Behind the gears of a robot's forearm joint, oil must be kept from a dry cable space. This part closes the round opening between them and carries the shaft seal, 60 × 80 × 8, of a Ø60 spindle that turns ±200° at 360°/s. From the housing's seat face, positive toward the oil: a Ø154 bore with an O-ring step goes in 5 mm, and a pinion starts at 14. On the dry side the opening is Ø175, and the spindle ends at −8 with a cone up to −4. Six M4 threads lie on Ø166. For service it must come out from the dry side, where there is nothing to grip. 300 a year; oil pressure is slight.

Slight pressure and six screws make this a light disc, so 6061 turned from hollow bar will do. Seal bore and pilot are cut on one axis, which keeps the lip centred on the spindle.

The flange is Ø174.5 by 6 mm and the pilot Ø153.9 by 4, which the O-ring seals. The Ø80 seal bore is 8 mm deep from the dry face and ends in a shoulder of Ø66. The seal is pressed in against it, and the spindle still has 3 mm of room. The lip then runs beyond the spindle's cone, on the full Ø60.

Six 4.5 mm holes take the screws. Two M4 threads on the same circle, between them, meet the housing's plain face: two of the screws, turned into these, push the plate off its O-ring.

The model, in CadQuery:

```python
"""Seal plate, turned about X. The housing's seat face lies at x = 126, and the oil toward +X."""

import cadquery as cq

LEAD_IN = 0.5
PILOT_PLAY = 0.08
CLEARANCE = {3: 3.4, 4: 4.5, 5: 5.5, 6: 6.6, 8: 9, 10: 11, 12: 13.5}

TUBE_SEAL_BORE, TUBE_SEAL_OUTSIDE = 60, 80
ROLL_ENTRY_D = 175
SEAL_PLATE_SPAN, SEAL_PLATE_SEAT, SEAL_PLATE_PILOT, SEAL_PLATE_CIRCLE = (120, 130), 126, 154, 166
REAR_SEAL_END = SEAL_PLATE_SPAN[1] - 2
SEAL_PLATE_THREAD = 4

start, end = SEAL_PLATE_SPAN
flange_r = (ROLL_ENTRY_D - 0.5) / 2
pilot_r = (SEAL_PLATE_PILOT - PILOT_PLAY) / 2
seal_r = TUBE_SEAL_OUTSIDE / 2
lip_r = (TUBE_SEAL_BORE + 6) / 2
flange_thick = SEAL_PLATE_SEAT - start

# The half section (along X, radius), with every square outer corner chamfered.
section = [
    (start, flange_r - LEAD_IN),
    (start + LEAD_IN, flange_r),
    (SEAL_PLATE_SEAT - LEAD_IN, flange_r),
    (SEAL_PLATE_SEAT, flange_r - LEAD_IN),
    (SEAL_PLATE_SEAT, pilot_r),
    (end - LEAD_IN, pilot_r),
    (end, pilot_r - LEAD_IN),
    (end, lip_r + LEAD_IN),
    (end - LEAD_IN, lip_r),
    (REAR_SEAL_END + LEAD_IN, lip_r),
    (REAR_SEAL_END, lip_r + LEAD_IN),
    (REAR_SEAL_END, seal_r),
    (start + LEAD_IN, seal_r),
    (start, seal_r + LEAD_IN),
]
plate = cq.Workplane("XY").polyline(section).close().revolve(360, (0, 0, 0), (1, 0, 0))

# Clearance holes for the screws, half a step off the axis
face = cq.Workplane("YZ", origin=(start, 0, 0))
screw_holes = (
    face.polarArray(SEAL_PLATE_CIRCLE / 2, 30, 360, 6)
    .circle(CLEARANCE[SEAL_PLATE_THREAD] / 2)
    .extrude(flange_thick)
)

# Tapped through, at the thread's diameter
tapped_holes = (
    cq.Workplane("YZ", origin=(start, 0, 0))
    .pushPoints([(SEAL_PLATE_CIRCLE / 2, 0), (-SEAL_PLATE_CIRCLE / 2, 0)])
    .circle(SEAL_PLATE_THREAD / 2)
    .extrude(flange_thick)
)

result = plate.cut(screw_holes).cut(tapped_holes)
```
